A hard-anodised pressure housing, 360 mm in diameter, is pushed endways into an underwater vehicle and must rest on the hull's axis without touching the frame rings. Design the piece it slides and rests on. The pieces stand in two rows, 42° either side of bottom centre.

Measured from the hull's axis, the supporting stringer's inner face lies at a radius of 219.5 mm. The stringer is 8 mm thick and has two countersunk M6 holes, 80 mm apart along the hull, about the middle of each bay. The rings are bored to 366 mm and leave at least 563 mm clear between them. Four pieces carry a housing of about 110 kg; a jerk on the crane triples that, to 1.1 kN square to each piece. They work in seawater from 0 °C and on deck up to 70 °C. Delivered tubes vary a little in diameter. The shop needs 96 a year.

The housing must slide without losing its anodising, so the runner is acetal, milled from plate. It is 39 mm tall, and its face lies at a radius of 180.1 mm, 0.1 mm clear of a nominal tube. That keeps the tube 2.9 mm off the ring bores. Acetal planes easily, so the face can be fitted to tubes that come oversize. Planing can't raise it to an undersize one: that takes a shim under the foot, half as thick as the tube's diameter falls short.

Both ends slope back 3 mm over 18 mm. They start at a radius of 183.1 mm, just outside the ring's bore of 183 mm, so a housing coming through a ring can't butt against them.

At 550 mm it leaves 6.5 mm at each end of the shorter bays. The two screws sit near the middle and the ends grow freely, by about 1.5 mm each over 50 degrees. The M6 threads are cut straight into the plastic with 17 mm engaged, nearly three diameters. A width of 16 mm leaves 5 mm of acetal on each side of them.

The model, in FreeCAD:

```python
"""Runner. The housings slide in on two rows of these, clear of the rings; they are planed to suit oversize tubes.
The origin lies on the hull's axis and z points outward, so the runner is drawn upside down: its foot on top, its sliding face below."""

import math
import FreeCAD as App
import Part
from FreeCAD import Vector

R = 232.5
WALL = 5
INNER = R - WALL
STRINGER_T = 8
STRINGER_R = INNER - STRINGER_T
RUNNER_W, RUNNER_L, RUNNER_LEAD, RUNNER_SCREW, RUNNER_PLAY = 16, 550, 3, 40, 0.1
TUBE_D = 360
PITCH = {3: 0.5, 4: 0.7, 5: 0.8, 6: 1, 8: 1.25, 10: 1.5, 16: 2}


def bore(at, d, depth, tap, thread):
    """A hole, from its mouth at `at` down z."""
    down = Vector(0, 0, -1)
    threaded = Part.makeCylinder(tap / 2, thread + 1, at - down, down)
    return threaded.fuse(Part.makeCylinder(d / 2, depth, at, down))


def tapped(places, m, engaged):
    thread = engaged + 2 * PITCH[m]
    return [bore(p, round(m - PITCH[m] + 0.01, 1), thread + 2 * PITCH[m], tap=m, thread=thread) for p in places]


RUNNER_FOOT, RUNNER_FACE = math.sqrt(STRINGER_R ** 2 - (RUNNER_W / 2) ** 2), TUBE_D / 2 + RUNNER_PLAY
RUNNER_HOLES = tapped([Vector(side * RUNNER_SCREW, 0, RUNNER_FOOT) for side in (-1, 1)], 6, 17)


def runner_outline():
    half = RUNNER_L / 2
    end = [(half, RUNNER_FOOT), (half, RUNNER_FACE + RUNNER_LEAD), (half - 6 * RUNNER_LEAD, RUNNER_FACE)]
    corners = end + [(-x, r) for x, r in reversed(end)]
    points = [Vector(x, -RUNNER_W / 2, r) for x, r in corners]
    return Part.Face(Part.makePolygon(points + points[:1]))


runner = runner_outline().extrude(Vector(0, RUNNER_W, 0))
for hole in RUNNER_HOLES:
    runner = runner.cut(hole)

result = runner.removeSplitter()
Part.show(result)
```
